Two upright plates form the frame of a robot's head, which rolls from side to side on a shaft through both. Four of these parts hold the plates apart, and the lower two also end the roll. That makes 40 a year.

From the roll axis, x sideways and z up:
- The plates are 6 mm thick, and their inner faces are 68 mm apart. Nothing may stand out of their outer faces.
- Positions: (±19, 38) and (±14, 75).
- A fixed pin rises from the axis midway between the plates. It has a rubber sleeve 8 mm across, from z = 39 to 44.
- The head rolls 15° each way freely, and must be stopped within 1° after that.
- The drive can push with 3.7 N m.
- A 26 mm motor lies between the plates at (0, 59.2) and shifts by 1.5 mm up or down.

The stop angle sets the diameter. A lower spacer's centre is 42.5 mm from the axis and 26.6° off the vertical. With 8 mm on both spacer and sleeve they touch when the centres' offset is 8 mm: asin(8 / 42.5) = 10.9°, so at 15.7° of roll. A 10 mm spacer would touch at 14.3°, too early; a 6 mm one at 17.1°, too late.

At 3.7 N m the contact force is 3.7 / 0.0417 = 89 N at mid-length. Taken as a beam on simple supports, the bar sees 89 x 68 / 4 / 50 = 30 MPa, little for 6061-T6.

I turn all four alike from 8 mm bar, faced to 68 mm. Both ends are tapped M3, 9 mm deep, for countersunk screws that stay flush in the plates. The upper pair clears the motor by about 3 mm at its highest setting.

The model, in CadQuery:

```python
"""Head spacer, drawn on end: z = 0 is the centre of one end face, and z runs along the bar. In the head it lies level, from plate to plate."""

import cadquery as cq

PITCH = {2: 0.4, 2.5: 0.45, 3: 0.5, 4: 0.7, 5: 0.8}
CHEEK_Y = 34


def tap(body, end, d, depth):
    """Blind threads; the drill goes three pitches further."""
    return (
        body.faces(end)
        .workplane()
        .cboreHole(d - PITCH[d], d, depth, depth + 3 * PITCH[d])
    )


d = 8
length = 2 * CHEEK_Y
thread = 3

spacer = cq.Workplane("XY").circle(d / 2).extrude(length).edges("%CIRCLE").chamfer(0.5)
spacer = tap(spacer, "<Z", thread, 3 * thread)
spacer = tap(spacer, ">Z", thread, 3 * thread)

result = spacer
```
